Design the piece that closes the lower end of a machine frame's corner upright and carries the levelling foot. The upright is a square steel tube, 50 mm outside with 5 mm walls and 7 mm corner radii, and the piece is welded to its end. The foot's M16 stud comes up on the tube's axis, is screwed up or down to level the machine, and is locked by a nut from below; it may stand up to 40 mm into the tube. One corner can carry 2.5 kN while the machine is being levelled. The welded frame is then zinc plated in a bath, which has to run out of the tube. With four corners and 200 machines, that makes 800 pieces a year.

The stud needs a thread on the tube's axis, and the tube is open there, so a plate must bridge it. I take 10 mm S235, which welds to the tube without trouble.

Ten millimetres gives five turns of M16. Counting half of the thread's cylinder as metal, π x 14 x 10 / 2 = 220 mm², the 2.5 kN shears it at 11 MPa. No separate nut has to be welded in.

The outline copies the tube: 50 x 50 with 7 mm corners. The seam can run right round, and nothing stands out past the upright.

The threaded hole goes straight through. The stud can rise into the tube, and the plating bath drains by the same hole before the foot is fitted. The plate is laser-cut with a pilot hole. The thread is tapped after welding, in one jig with the frame's other holes, so weld shrinkage does not shift it.

The part in CadQuery (millimetres):

```python
"""Foot plate."""

import cadquery as cq

TUBE = 50
TUBE_R = 7
END_PLATE = 10


def leg_plate(thread):
    return (
        cq.Workplane("XY")
        .rect(TUBE, TUBE)
        .extrude(END_PLATE)
        .edges("|Z")
        .fillet(TUBE_R)
        .faces(">Z")
        .workplane(origin=(0, 0, END_PLATE))
        .hole(thread)
    )


def make_foot_plate():
    return leg_plate(16)


result = make_foot_plate()
```
